Wanted: the bearing for the root joint of a robot finger, fitted one to each side plate. The joint turns slowly through about 85°, is greased at assembly, and works in clean indoor air.

- Side plate: aluminium, 1.5 mm thick, with a reamed 4 mm hole. Its outer face is the datum.
- Pin: plain stainless steel, 2.97 mm in diameter, kept in the post's reamed 3 mm holes by its head and a lock nut. It is not clamped, and can turn there too.
- Post: its cheek stands 0.65 mm outside the datum and is 7 mm across at the pin, or 6 mm on the thumb, which uses the same bearing. Plate and cheek must not rub. The finger may float 0.3 mm in all between the two cheeks.
- Inside the plates lies a nylon pad, with a 4.3 mm hole on the same axis. It needs something to sit on, at least 1.5 mm deep from each side.
- Load: 90 N across the joint, shared by two bearings.
- Quantity: 1,000 a year.

One turned piece can do three jobs: carry the pin, keep plate and post apart, and locate the pad. Free-cutting brass C360 runs well on greased stainless steel and comes off a bar lathe complete.

The body is 4.03 mm outside, a 0.03 mm press in the plate's hole, and is bored 3 mm for the pin. Pressing closes the bore slightly, so it is sized again with a reamer.

The body is 3.5 mm long: 1.5 mm in the plate and 2 mm beyond it, on which the pad sits. The longer bore also lowers the pressure: 45 N / (2.97 × 3.7 mm) is about 4 MPa.

The flange is 6.5 mm across, inside the finger's 7 mm cheek and 0.25 mm beyond the thumb's, and 0.5 mm thick. With one on each side, 0.15 mm remains at each cheek, which gives the 0.3 mm of float. Small chamfers at the bore and the leading end help pin and press start straight.

The part in CadQuery (millimetres):

```python
"""Knuckle bush."""

import cadquery as cq

PLATE_T = 1.5
THRUST_D = 6.5
THRUST_T = 0.5
PIN_HOLE = 3
JOURNAL_EDGE = 0.1
SEAT_D, PRESS, BORE_EDGE = 4, 0.03, 0.15  # the bush is pressed into the plate, and its bore is sized again with the reamer
KNUCKLE_BUSH_L = PLATE_T + 2  # reaches into the pad and locates it


def turned(*profile):
    """A solid round Z, from (diameter, z) along its outline."""
    return (
        cq.Workplane("XZ")
        .polyline([(d / 2, z) for d, z in profile])
        .close()
        .revolve(360, (0, 0), (0, 1))
    )


inside = PIN_HOLE
length = KNUCKLE_BUSH_L
flange_d = THRUST_D
flange_t = THRUST_T

outside, mouth = SEAT_D + PRESS, inside + 2 * BORE_EDGE

result = turned(
    (mouth, -length),
    (outside - 2 * JOURNAL_EDGE, -length),
    (outside, JOURNAL_EDGE - length),
    (outside, 0),
    (flange_d, 0),
    (flange_d, flange_t),
    (mouth, flange_t),
    (inside, flange_t - BORE_EDGE),
    (inside, BORE_EDGE - length),
)
```
